- Closes the underside of a sub-micro servo, over its circuit board and the tail of its motor.
- Datum: centre of the rim where it meets the section above (13.5 x 6.2 mm), Z up, X toward the output.
- It passes through a 15 x 7 mm opening; nothing may go below Z -9.9.
- Motor: Ø4, axis (-4.15, 0), tail at Z -6.8. It is pressed in above but could creep down; 0.15 mm is allowed.
- Two Ø0.25 wires run from the tail to the board at (-1.1, ±1.2).
- Board: 8 x 5.06 x 0.6, X -1.9 to 6.1, underside at Z -0.65. Its two +X corners are notched, R0.85 round (6, ±2.3), to clear the corner posts.
- Screws, Ø0.8: one from above at (6, 2.3), ending at Z -2.0; one from below at (-6, -2.3), with its Ø1.7 head bearing at Z -3.8.
- Ø0.64 locating holes above, at the other two corners.
- Lead: three Ø0.6 cores side by side, out at the +X end. A dovetailed tongue from above closes the exit; its outer face, at X 6.68, is 2.14 mm wide, and it widens inward at 35° a side.
- Dry, 1.5 m drops. 300,000 a year.

Only the motor needs depth, so the base is flat at Z -3.8 and a Ø5.1 housing goes on down to Z -8.4. This saves the mass of a deep box. The housing's wall is about 0.5 mm, and a duct blended into its side carries the two motor wires.

A rib on the housing's floor ends 0.15 mm under the motor's tail, so a drop can't push the motor further. Ledges along the side walls end 0.05 mm under the board and limit its movement.

The lower screw's head lies 2.95 mm from the motor's axis and needs a Ø1.84 recess, which cuts into the housing. I let it open as a window. The case is then not sealed, which a dry use allows.

It is moulded in PA6, which fills these walls. Window and lead slot are both formed where the two mould halves meet, so the tool needs no slide. The slot widens inward to hold the tongue. The upper screw cuts its thread in a 0.64 mm pilot, and hexagonal pegs locate the rim.

The part in CadQuery (millimetres):

```python
"""Bottom case. Z = 0 is the flat base, 3.8 mm under the brief's datum at the rim; X, Y and the way up are the brief's."""

import math
import cadquery as cq

LENGTH, WIDTH = 13.5, 6.2
LOWER_SEAM = 3.8
WALL, FLOOR = 0.5, 0.6
DRAFT = 0.5
CORNER_R = 0.3
BASE_R = 0.2
POST_X, POST_Y, POST_R = 6.0, 2.3, 0.8  # corner posts
POSTS = [(sx * POST_X, sy * POST_Y) for sx in (1, -1) for sy in (1, -1)]
TOP_SCREW, BASE_SCREW = (POST_X, POST_Y), (-POST_X, -POST_Y)  # the screw from above and the one from below
PEGS = [(-POST_X, POST_Y), (POST_X, -POST_Y)]  # at the other two corners
PILOT_D, PEG_L, SCREW_HOLE_D = 0.64, 1.4, 0.85
LEAD_IN = 0.1
CLEAR = 0.15
CRUSH = 0.04
STEP_TOP = 15.8
PIP_D = 0.6
PIP_H = 0.1
RIB_T = 0.5
DECK_UNDER = 7.0
LEDGES, LEDGE_Y, BOARD_PLAY = [(-1.4, -0.9), (5.0, 5.7)], 2.2, 0.05  # the board lies over these
HOUSING_D, HOUSING_L, HOUSING_BORE = 5.1, 4.6, 4.14
DUCT_X, DUCT_W, DUCT_BLEND_R, HOUSING_EDGE_R = -1.1, 3.2, 0.8, 0.15
MOTOR_STOP_GAP = 0.4  # from the motor's axis to the rib under its cap
WINDOW_W, WINDOW_FOOT, WINDOW_HEAD, RELIEF_D = 1.0, 1.98, 2.2, 1.84
DIMPLE_AT, DIMPLE_D, DIMPLE_DEPTH = (0.6, 1.0), 1.4, 0.15
SLOT_W = 2.1
SLOT_X = 6.12
DOVETAIL = 35
MOTOR_AT = (-4.15, 0)
MOTOR_L = 10.0
SCREW_L = 14.0
BOARD_Z = 3.15
DOWN = cq.Vector(0, 0, -1)


def polar(radius, degrees, centre=(0, 0)):
    return centre[0] + radius * math.cos(math.radians(degrees)), centre[1] + radius * math.sin(math.radians(degrees))


def bearing(a, b):
    return math.degrees(math.atan2(b[1] - a[1], b[0] - a[0]))


WINDOW_WAY = bearing(MOTOR_AT, BASE_SCREW)


def level(z, at=(0, 0)):
    return cq.Workplane("XY", origin=(at[0], at[1], z))


def room(depth):
    """The inside of a case section, between its walls and corner posts."""
    posts = level(LOWER_SEAM).pushPoints(POSTS).circle(POST_R).extrude(-depth, taper=-DRAFT)
    return level(LOWER_SEAM).rect(LENGTH - 2 * WALL, WIDTH - 2 * WALL).extrude(-depth, taper=DRAFT).cut(posts)


def housing_plan(z, less=0.0):
    """The motor housing with the duct for the motor's wires beside it."""
    radius, side, end = HOUSING_D / 2 - less, DUCT_W / 2 - less, DUCT_X - less
    blend = DUCT_BLEND_R + less
    angle = math.degrees(math.asin((side + blend) / (radius + blend)))
    centre = polar(radius + blend, angle, MOTOR_AT)
    mid_x, mid_y = polar(blend, 225 + angle / 2, centre)
    x, y = polar(radius, angle, MOTOR_AT)
    return (
        level(z)
        .moveTo(end, -side)
        .lineTo(end, side)
        .lineTo(centre[0], side)
        .threePointArc((mid_x, mid_y), (x, y))
        .threePointArc((MOTOR_AT[0] - radius, 0), (x, -y))
        .threePointArc((mid_x, -mid_y), (centre[0], -side))
        .close()
        .val()
    )


def housing(z, depth, less=0.0):
    """The housing's plan, drafted from z down."""
    foot = less + depth * math.tan(math.radians(DRAFT))
    return cq.Solid.makeLoft([housing_plan(z, less), housing_plan(z - depth, foot)], True)


def dovetail(x0, x1):
    """The lead's slot and its tongue widen inward, so that the lead can't push the tongue out."""
    inner, outer = (SLOT_W / 2 + (LENGTH / 2 - x) * math.tan(math.radians(DOVETAIL)) for x in (x0, x1))
    return [(x0, -inner), (x1, -outer), (x1, outer), (x0, inner)]


well = FLOOR - HOUSING_L
case = (
    level(LOWER_SEAM)
    .placeSketch(cq.Sketch().rect(LENGTH, WIDTH).vertices().fillet(CORNER_R))
    .extrude(-LOWER_SEAM, taper=DRAFT)
    .faces("<Z").edges().fillet(BASE_R)
)
case = case.union(housing(FLOOR / 2, HOUSING_L + FLOOR / 2)).faces("<Z").edges().fillet(HOUSING_EDGE_R)
case = case.cut(level(0, DIMPLE_AT).circle(DIMPLE_D / 2).extrude(DIMPLE_DEPTH))
case = case.union(cq.Solid.makeCone(PIP_D / 2 + PIP_H, PIP_D / 2, PIP_H, cq.Vector(*DIMPLE_AT, DIMPLE_DEPTH), DOWN))

# Board room with its ledges, and the motor's well
case = case.cut(room(LOWER_SEAM - FLOOR))
for x0, x1 in LEDGES:
    case = case.union(
        level(FLOOR)
        .pushPoints([((x0 + x1) / 2, side * (LEDGE_Y + WALL / 2)) for side in (1, -1)])
        .rect(x1 - x0, WALL)
        .extrude(BOARD_Z - BOARD_PLAY - FLOOR)
    )
case = case.cut(housing(FLOOR, FLOOR - well, (HOUSING_D - HOUSING_BORE) / 2))

# A rib under the motor's cap keeps it from sliding out of mesh
rib_l = HOUSING_D / 2 - WALL / 2 - MOTOR_STOP_GAP
case = case.union(
    level(well, (MOTOR_AT[0] - MOTOR_STOP_GAP - rib_l / 2, 0))
    .rect(rib_l, RIB_T)
    .extrude(DECK_UNDER - MOTOR_L - CLEAR - well, taper=DRAFT)
)

# The way for the base screw's head opens a window on the motor
case = case.cut(cq.Solid.makeCone(RELIEF_D / 2, RELIEF_D / 2 + LEAD_IN / 2, HOUSING_L, cq.Vector(*BASE_SCREW, 0), DOWN))
# Through the motor's axis and the base screw: x runs outward, y along Z
window_plane = cq.Plane(
    origin=(*MOTOR_AT, 0), xDir=(*polar(1, WINDOW_WAY), 0), normal=(*polar(1, WINDOW_WAY - 90), 0)
)
case = case.cut(
    cq.Workplane(window_plane)
    .polyline([
        (WINDOW_FOOT, -HOUSING_L),
        (HOUSING_D / 2 + WALL, -HOUSING_L),
        (HOUSING_D / 2 + WALL, 0),
        (WINDOW_HEAD, 0),
        (WINDOW_HEAD, LOWER_SEAM),
        (WINDOW_FOOT - WALL, LOWER_SEAM),
        (WINDOW_FOOT - WALL, well),
        (WINDOW_FOOT, well),
    ])
    .close()
    .extrude(WINDOW_W / 2, both=True)
)

# The lead leaves by a slot at the base's corner
case = case.cut(
    level(LOWER_SEAM, (LENGTH / 2, 0))
    .rect(2 * (LENGTH / 2 - SLOT_X), SLOT_W)
    .extrude(-LOWER_SEAM, taper=DRAFT)
)
case = case.cut(
    level(LOWER_SEAM)
    .polyline(dovetail(SLOT_X, LENGTH / 2))
    .close()
    .extrude(-(LOWER_SEAM - FLOOR), taper=DRAFT)
)

# The base screw passes through; the top screw cuts its thread in the opposite corner
case = case.cut(level(LOWER_SEAM, BASE_SCREW).circle(SCREW_HOLE_D / 2).extrude(-LOWER_SEAM))
pilot_end = SCREW_L - STEP_TOP + LOWER_SEAM + 2 * LEAD_IN
case = case.cut(
    cq.Workplane("XZ", origin=(*TOP_SCREW, LOWER_SEAM))
    .polyline([
        (0, 0),
        (SCREW_HOLE_D / 2, 0),
        (PILOT_D / 2, -LEAD_IN),
        (PILOT_D / 2, -pilot_end),
        (0, -pilot_end - PILOT_D / 2),  # ends in a point
    ])
    .close()
    .revolve(360, (0, 0), (0, 1))
)

# Hexagonal pegs: the corners centre the peg in the round hole and grip; the flats stay clear
case = case.union(level(LOWER_SEAM).pushPoints(PEGS).polygon(6, PILOT_D + 2 * CRUSH).extrude(PEG_L))
case = case.faces(">Z").edges().chamfer(LEAD_IN)

result = case
```
